- The first link of a robot finger, between knuckle and middle joint; both bend 90°. 800 a year.
- Datum: knuckle axis (x), y toward the gripping side, z along the link; mm. The next finger is 22 away.
- Knuckle: the link straddles a housing 14.2 wide on a pin, 3 diameter at one side and 2.5 at the other, with a 6 × 0.6 head. Between them turns a rope sheave, radius 8.7, x −4.05 to −1.05. Beside it a lug of the housing, x 1.05 to 5.05, holds the end of the spring's bar and reaches 8 from the axis.
- Middle joint, z 45: the next link straddles this one, 14.4 inside. Two bushes, 4.5 × 3. A 2.5 crank pin at y −1.3, z 50.3, carries a 1.9 thick bar at x 0.
- Inside: a spring, 7.8 diameter, round a bar at y −3, z 10.5 to 38, pushes toward the knuckle with 44 N. A rope shackle, 4.6 × 4.2, moves at x −1.6 between z 15 and 48.
- A pad plate covers the gripping face, y 8.4: M1.6 screws at x ±5.9, z 17.
- Knuckle pin load: 900 N.

The link is mostly a box round moving parts, so I mill it from 7075-T6 with its pockets open to the gripping side, where the pad plate closes them. Spring, bar and rope also go in from there.

It is 20 mm wide, which leaves 2 mm to the next finger. At the knuckle the ears are 2.8 mm thick. The head's recess leaves a 2.0 mm seat for the pin: 450 N / (3 × 2.0) = 75 MPa. At the middle joint the order is reversed: two inner cheeks, each 3 mm thick like its bush, fit inside the next link. Two lugs between them hold the crank pin on both sides of the bar.

A wall 1.6 mm thick is the spring's seat, slotted for the bar and open for the rope. The pocket's floor is stepped to follow the arched back, and about 1 mm remains at its thinnest. Two ribs stand into the pocket for the plate's screws.

The model, in build123d:

```python
"""Base link."""

import math
from bisect import bisect
from collections import namedtuple
from itertools import accumulate
from build123d import *

Hole = namedtuple("Hole", "kind at way d depth pitch corner", defaults=(0, None))  # pitch: of a fine thread; corner: of a hexagon
Joint = namedtuple("Joint", "gap cheek cheek_r ear face floor room")
RIGHT = (1, 0, 0)
LEFT = (-1, 0, 0)
DORSAL = (0, -1, 0)
PITCH = {1.6: 0.35, 2: 0.4, 2.5: 0.45, 3: 0.5}  # ISO 261, coarse
FAR = 60  # a cut that goes right through
PLAY = 0.1  # beside a moving piece
LEAD_IN = 0.3  # chamfer at the mouth of each seat
BASE_LENGTH = 45
KNUCKLE = Joint(gap=4.1, cheek=7.1, cheek_r=4.15, ear=7.2, face=9.2, floor=4.35, room=8.9)
MIDDLE = KNUCKLE._replace(room=8.1)
END = MIDDLE._replace(gap=2.85, cheek=5.85, ear=5.95, face=7.5)
PIN_D = 3
PIN_TIP = 2.5
PIN_RECESS = 6.4
BUSH = (PIN_D, 4.5, 3)
SMALL_R, LARGE_R = 1.6, 2.4  # inside corners of pockets, slots and notches
(HOUSING_CRANK, MIDDLE_CRANK), (BASE_CRANK, TIP_CRANK) = (((-a, b), (b, a)) for a, b in ((3, 4.6), (1.3, 5.3)))  # y and z from their pivots
CRANK_SEAT = 2.48
EYE_R = 2.5
BAR_SLOT = 1.25
LUGS_HALF = 3.2
HOUSING_LUG = (1.05, 5.05)
SPRING_Z = (10.5, 38)
SHEAVE_R = 8.7
GUARD_GAP = 0.2
ROPE_WAY = (-4.1, 2.2, 4.5)  # through the spring's seat: x from, x to, floor
BACK_FULLNESS, PALM_CORNER = 2.3, 2.9
BASE_PALM = 8.4
BASE_ROWS = [(z, half, back, -3, 2.4, BASE_PALM) for z, half, back in
             ((-8, 10, -10.3), (2, 10, -11), (20, 10, -11.6), (36, 10, -11.5), (40, 10, -10.9), (43, 10, -9.6), (46, 10, -7.6), (51, 10, -6))]
EAR_R, EAR_LEAN = 6.2, 15  # the middle link's ears widen toward the gripping face
MITRE = 0.4  # left between two gripping faces at full bend
KNUCKLE_STOP, MIDDLE_STOP = 2.5, -1  # heights of the faces that end the opening
BASE_POCKETS, CHEEK_GAP = [(7.8, -6.4, 31), (6.1, -8.9, 35.8), (3.2, -10.1, 35.8)], (-7.3, 40)  # each step's half width, floor and end; floor and end of the narrower part
BASE_RIB = (4.3, 15.3, 18.7)  # the two ribs for the plate's screws: inside, from, to
PLATE_SCREW_X = 5.9
PLATE_SCREW_Z = 17
SEAT_SLOT = (1.65, -6.2)


def spot(axis, along, a, b):
    return Vector({"X": (along, a, b), "Y": (a, along, b), "Z": (a, b, along)}[axis])


def outline(axis, along, corners):
    """A closed sketch across an axis, from corners (a, b) or (a, b, radius)."""
    points, ends, edges = [spot(axis, along, *c[:2]) for c in corners], [], []
    for k, (corner, p) in enumerate(zip(corners, points)):
        back, on = (points[k - 1] - p).normalized(), (points[(k + 1) % len(points)] - p).normalized()
        r, half = corner[2] if len(corner) > 2 else 0, math.radians(back.get_angle(on)) / 2
        reach = r / math.tan(half)
        ends.append((p + back * reach, p + (back + on).normalized() * (r / math.sin(half) - r) if r else None, p + on * reach))
    for k, (start, middle, end) in enumerate(ends):
        if (start - ends[k - 1][2]).length > 1e-6:
            edges.append(Edge.make_line(ends[k - 1][2], start))
        if middle is not None:
            edges.append(Edge.make_three_point_arc(start, middle, end))
    return Face(Wire(edges))


def band(axis, along, circles):
    """A closed sketch that runs anticlockwise round circles (a, b, radius), as a taut band does. A negative radius gives an inside round."""
    normals = [math.atan2(b1 - b0, a1 - a0) - math.acos((r0 - r1) / math.hypot(a1 - a0, b1 - b0)) for (a0, b0, r0), (a1, b1, r1) in zip(circles, circles[1:] + circles[:1])]
    on, edges = lambda circle, angle: spot(axis, along, circle[0] + circle[2] * math.cos(angle), circle[1] + circle[2] * math.sin(angle)), []
    for k, circle in enumerate(circles):
        start, end = normals[k - 1], normals[k]
        edges.append(Edge.make_line(on(circles[k - 1], start), on(circle, start)))
        if circle[2]:
            edges.append(Edge.make_three_point_arc(on(circle, start), on(circle, start + (end - start) % math.copysign(2 * math.pi, circle[2]) / 2), on(circle, end)))
    return Face(Wire(edges))


def oblong(a0, a1, b0, b1, r=0):
    return [(a0, b0, r), (a1, b0, r), (a1, b1, r), (a0, b1, r)]


def hexagon(across, r=0, a=0, b=0):
    corner = across / math.sqrt(3)
    return [(a + corner * math.cos(k * math.pi / 3), b + corner * math.sin(k * math.pi / 3), r) for k in range(6)]


def prism(axis, start, end, corners):
    return Solid.extrude(outline(axis, start, corners), spot(axis, end - start, 0, 0))


def pad(axis, start, end, corners, mode=Mode.ADD):
    extrude(outline(axis, start, corners), abs(end - start), dir=spot(axis, math.copysign(1, end - start), 0, 0), mode=mode)


def pocket(axis, start, end, corners):
    pad(axis, start, end, corners, Mode.SUBTRACT)


def lug(x0, x1, circles):
    extrude(band("X", x0, circles), x1 - x0, dir=RIGHT)


def trim(axis, corners):
    pad(axis, -3 * FAR, 3 * FAR, corners, Mode.INTERSECT)


def hole_profile(hole):
    """(radius, depth) down a hole. Tapped and reamed holes have their pilot and its point below them."""
    r, point = hole.d / 2, math.tan(math.radians(31))
    if hole.kind == "sink":
        return [(r, -hole.depth), (r, 0), (r - (deep := 2 * LEAD_IN if hole.depth < 0.1 else r - 0.5), deep), (0, deep)]
    if hole.kind == "tap":
        pitch = hole.pitch or PITCH[hole.d]
        core, deep = r - pitch / 2, hole.depth + 2 * pitch
        return [(r, 0), (r, hole.depth), (core, hole.depth), (core, deep), (0, deep + core * point)]
    if hole.kind == "dowel":
        return [(r, 0), (r, hole.depth), (r - 0.1, hole.depth), (r - 0.1, hole.depth + 0.6), (0, hole.depth + 0.6 + (r - 0.1) * point)]
    return [(r, 0), (r, hole.depth), (0, hole.depth + (r * point if hole.kind == "drill" else 0))]


def drill(holes):
    """Kinds: drill, flat (flat-bottomed), sink (90 degrees), tap, nut (tapped through), ream (through), dowel (reamed, blind), seat (reamed in a deeper hole), bore, hex (broached)."""
    for hole in holes:
        profile = hole_profile(hole)
        cutter = prism("Z", 0, hole.depth, hexagon(hole.d)) if hole.kind == "hex" else Solid.revolve(outline("Y", 0, [(0, profile[0][1]), *profile]), 360, Axis.Z)
        add(Plane(hole.at, x_dir=hole.corner, z_dir=hole.way) * cutter, mode=Mode.SUBTRACT)


def lead_in(hole, both=False):
    """The hole with a chamfer at its mouth, or at both ends."""
    ends = [(hole.at, hole.way), (tuple(a + w * hole.depth for a, w in zip(hole.at, hole.way)), tuple(-w for w in hole.way))]
    return [hole, *(Hole("sink", at, way, hole.d + 2 * LEAD_IN, 0.02) for at, way in ends[:1 + both])]


def even(rows, count):
    """Rows at even steps, on curves that pass through the given ones and never overshoot them."""
    steps = [math.hypot(b[0] - a[0], max(abs(v - u) for u, v in zip(a[1:], b[1:]))) for a, b in zip(rows, rows[1:])]
    rates = [[(v - u) / h for u, v in zip(a, b)] for a, b, h in zip(rows, rows[1:], steps)]
    slopes = [rates[0], *([2 * p * q / (p + q) if p * q > 0 else 0 for p, q in zip(a, b)] for a, b in zip(rates, rates[1:])), rates[-1]]
    out = []
    for i in range(count):
        s, k = i * sum(steps) / (count - 1), 0
        while k < len(steps) - 1 and s > steps[k]:
            s, k = s - steps[k], k + 1
        t, h = s / steps[k], steps[k]
        out.append([(1 + 2 * t) * (1 - t) ** 2 * a + t * (1 - t) ** 2 * h * p + t * t * (3 - 2 * t) * b + t * t * (t - 1) * h * q
                    for a, b, p, q in zip(rows[k], rows[k + 1], slopes[k], slopes[k + 1])])
    return out


def full(value, fullness):
    return math.copysign(abs(value) ** (2 / fullness), value)


def spread(fine, count):
    """Points at even distances along a fine polyline."""
    run = [0, *accumulate(math.dist(a, b) for a, b in zip(fine, fine[1:]))]
    spots = [(bisect(run, s := run[-1] * k / count) - 1, s) for k in range(count)]
    return [Vector(*(u + (v - u) * (s - run[i]) / (run[i + 1] - run[i]) for u, v in zip(fine[i], fine[i + 1]))) for i, s in spots] + [Vector(*fine[-1])]


def digit_section(z, half, back, side0, side1, front, corner):
    """A rounded back, flat sides, and a flat gripping face with round corners."""
    arch = spread([(half * full(math.cos(t), BACK_FULLNESS), side0 + (back - side0) * full(math.sin(t), BACK_FULLNESS), z)
                   for t in (k * math.pi / 120 for k in range(1, 120))], 10)
    arch[0], arch[-1] = Vector(half, side0, z), Vector(-half, side0, z)
    step = (arch[1] - arch[0]).length
    edges = [Edge.make_spline(arch, [Vector(0, -step, 0), Vector(0, step, 0)], parameters=list(range(11)), scale=False)]
    turns = [[Vector(s * half, side1, z), Vector(s * half, side1 + 0.55 * (front - side1), z), Vector(s * (half - 0.45 * corner), front, z), Vector(s * (half - corner), front, z)] for s in (-1, 1)]
    return Wire([*edges, Edge.make_line(arch[-1], turns[0][0]), Edge.make_bezier(*turns[0]), Edge.make_line(turns[0][-1], turns[1][-1]),
                 Edge.make_bezier(*turns[1][::-1]), Edge.make_line(turns[1][0], arch[0])])


def digit(rows, corner, top=None, apex=0, inset=0):
    """A finger's or thumb's skin through its rows; with top it closes in a dome, which peaks at y = apex."""
    rows = [(z, half - inset, back + inset, side0, side1, front - inset, corner) for z, half, back, side0, side1, front in rows]
    if top:
        z, half, *ys, corner = rows[-1]
        rows += [(z + (top - inset - z) * (1 - f ** 2.4) ** (1 / 2.4), half * f, *(apex + (y - apex) * f for y in ys), corner * f) for f in (0.95, 0.87, 0.75, 0.6, 0.45, 0.3, 0.15)]
    return Solid.make_loft([digit_section(*row) for row in even(rows, 26 if top else 16)])


def pin_holes(joint, y=0, z=0):
    """A pin's recess, and its two press fits in line."""
    return [Hole("flat", (-joint.face - 1.5, y, z), RIGHT, PIN_RECESS, 1.5), *lead_in(Hole("ream", (-joint.face, y, z), RIGHT, PIN_D, joint.face - joint.ear + 0.1)),
            Hole("ream", (joint.ear - 0.1, y, z), RIGHT, PIN_TIP, 3.3)]


def bush_hole(joint, z=0):
    return lead_in(Hole("ream", (-joint.cheek, 0, z), RIGHT, BUSH[1], 2 * joint.cheek), True)


def crank_hole(crank, x0, x1, z=0):
    return Hole("ream", (x1, crank[0], crank[1] + z), LEFT, CRANK_SEAT, x1 - x0)


def lugs(crank, z, *circles):
    """Two of them, grown out of the cheeks round a crank pin."""
    lug(-LUGS_HALF, LUGS_HALF, [(0, z, END.cheek_r - PLAY), (crank[0], crank[1] + z, EYE_R), *circles])


BASE_LINK_HOLES = (pin_holes(KNUCKLE) + bush_hole(MIDDLE, BASE_LENGTH) + [crank_hole(BASE_CRANK, -LUGS_HALF, LUGS_HALF, BASE_LENGTH)]
                   + [Hole("tap", (side * PLATE_SCREW_X, BASE_PALM, PLATE_SCREW_Z), DORSAL, 1.6, 4.2) for side in (-1, 1)])


def ear_edge(z, more=0):
    """The y of the middle link's edge, from its ear to its gripping face."""
    return (EAR_R + more) / math.cos(math.radians(EAR_LEAN)) + z * math.tan(math.radians(EAR_LEAN))


holes = BASE_LINK_HOLES

top, cheek, ear = BASE_LENGTH, MIDDLE.cheek_r, EAR_R + 0.3
shoulder = lambda y: (y, top - ear_edge(y, ear - EAR_R))
with BuildPart() as link:
    add(digit(BASE_ROWS, PALM_CORNER))
    heel = -EAR_R * math.tan(math.radians(30))
    trim("X", [(-15, KNUCKLE_STOP), (heel - (EAR_R + KNUCKLE_STOP) * math.tan(math.radians(30)), KNUCKLE_STOP), (heel, -EAR_R, EAR_R), (EAR_R, -EAR_R, EAR_R),
               (EAR_R, EAR_R + MITRE), (10, 10 + MITRE), shoulder(10), (*shoulder(cheek), LARGE_R), (cheek, top + cheek, cheek),
               (-cheek, top + cheek, cheek), (-cheek, top + MIDDLE_STOP), (-15, top + MIDDLE_STOP)])
    dip = (ear_edge(0, ear - EAR_R) - ear * math.sqrt(2)) / (1 - math.tan(math.radians(EAR_LEAN)))
    for side in (-1, 1):  # shoulders under the middle link's ears
        pocket("X", side * MIDDLE.cheek, side * FAR, [(-15, top + 15 - ear * math.sqrt(2)), (*shoulder(dip), ear), shoulder(15), (15, FAR), (-15, FAR)])
    lugs(BASE_CRANK, top)
    pocket("Y", -FAR, FAR, oblong(-KNUCKLE.ear, KNUCKLE.ear, -FAR, KNUCKLE_STOP))  # fork at the knuckle
    pocket("Y", -KNUCKLE.floor, FAR, oblong(-KNUCKLE.ear, KNUCKLE.ear, -FAR, KNUCKLE.room, LARGE_R))
    pocket("Y", -SHEAVE_R - GUARD_GAP, FAR, oblong(-KNUCKLE.gap - 5 * PLAY, HOUSING_LUG[1] + 2 * PLAY, -FAR, KNUCKLE.room, LARGE_R))  # for the sheave and the housing's lug
    (*steps, (half, floor, end)), (rib, low, high) = BASE_POCKETS, BASE_RIB
    for across, deep, stop in steps:  # for the spring, the rope shackle and the spanner that tightens the rope there
        for span in ((SPRING_Z[0], low), (high, stop)):
            pocket("Y", deep, FAR, oblong(-across, across, *span, LARGE_R))
    for across, deep in ((rib, steps[-1][1]), (half, floor)):  # between the ribs
        pocket("Y", deep, FAR, oblong(-across, across, SPRING_Z[0], end, LARGE_R))
    pocket("Y", CHEEK_GAP[0], FAR, oblong(-MIDDLE.gap, MIDDLE.gap, end - 5, CHEEK_GAP[1], LARGE_R))
    pocket("Y", SEAT_SLOT[1], FAR, oblong(-SEAT_SLOT[0], SEAT_SLOT[0], 0, end))
    pocket("Y", ROPE_WAY[2], FAR, oblong(*ROPE_WAY[:2], 0, end))
    pocket("Y", -3 * PLAY, FAR, oblong(-MIDDLE.gap, MIDDLE.gap, end - 5, top + SMALL_R, SMALL_R))  # gap between the cheeks, in front of the lugs
    pocket("Y", BASE_CRANK[0] + EYE_R + PLAY, FAR, oblong(-MIDDLE.gap, MIDDLE.gap, end, 2 * FAR))
    pocket("Y", CHEEK_GAP[0], FAR, oblong(-BAR_SLOT, BAR_SLOT, end, 2 * FAR))
    drill(holes)

result = link.part
```
